Inside the hollow ball of a mirror's swivel, something has to pass the spring's force to the ball and rub against it. That is this part. Datum: the ball's centre, on the stud's axis; all depths are below it.

The ball's inner seat has a radius of 11 mm. It touches you on a ring between 6 and 8 mm from the axis and tilts 12 degrees any way. It is chrome-plated plastic.

The stud is a hexagon, 7 mm across flats, down to 10 mm depth, and 8 mm round below that. You must not turn with the head, yet must slide freely and follow 3 mm of wear. The spring is 15 mm outside and 10.2 mm inside; it sits at 5.5 mm depth, pushes with 310 N and needs centring. We make 20,000 mirrors a year, with one in each.

The part slides on steel and rubs on chrome, so it is acetal, injection moulded. The rubbing face is a sphere of 11 mm radius on the ball's own centre, so the spring force stays the same at every tilt. The part is 19.4 mm across, which takes the face out to 62 degrees; the ball's ring, at full tilt, reaches 59. The pressure is 310 N on about 89 mm², or 3.5 MPa.

The key hole is 7.25 mm across flats. That 0.25 mm keeps it sliding, at the price of about 4 degrees of free turn each way. Below 7 mm depth the hole opens to 8.4 mm, so the part can drop 3 mm before the hexagon's hole meets the round shank. A short cone leads onto the hexagon.

A hub of 10 mm, slightly tapered, centres the spring from inside, and a low rim surrounds it.

The model, in OpenSCAD:

```openscad
// Cup washer.

$fn = 96;

KEY_AF = 7;
KEY_DEPTH = 10;
CUP_R = 11;
// of the cup washer on the hexagon, and how far it can follow wear and creep
KEY_PLAY = 0.25;
TAKE_UP = 3;
// its bore clears the stud's shank and leads onto the hexagon
CUP_D = 19.4;
CUP_HUB_D = 10;
CUP_BORE = 8.4;
CUP_LEAD = 0.8;
// below the ball's centre
CUP_RIM = 3.5;
CUP_SEAT = 5.5;
CUP_HUB = 1;
SPRING_D = 15;

hub = CUP_HUB_D / 2;
recess = SPRING_D / 2 + 0.3;
rim = CUP_D / 2;
fillet = 0.3;

module cup() {
    rotate_extrude()
        intersection() {
            offset(r = -fillet) offset(delta = fillet)
                polygon([
                    [0, -CUP_HUB],
                    [hub - 0.1, -CUP_HUB],
                    [hub, -CUP_SEAT],
                    [recess, -CUP_SEAT],
                    [recess + 0.1, -CUP_RIM],
                    [rim, -CUP_RIM],
                    [rim, -CUP_R - 1],
                    [0, -CUP_R - 1],
                ]);
            circle(r = CUP_R, $fn = 192);
            translate([0, -CUP_R - 1]) square(CUP_R + 1);
        }
}

module key() {
    translate([0, 0, -2 * CUP_R])
        cylinder(d = (KEY_AF + KEY_PLAY) / cos(30), h = 2 * CUP_R, $fn = 6);
}

top = TAKE_UP - KEY_DEPTH;

module bore() {
    rotate_extrude()
        polygon([
            [0, top + CUP_LEAD],
            [CUP_BORE / 2 - CUP_LEAD, top + CUP_LEAD],
            [CUP_BORE / 2, top],
            [CUP_BORE / 2, top - CUP_R],
            [0, top - CUP_R],
        ]);
}

difference() {
    cup();
    key();
    bore();
}
```
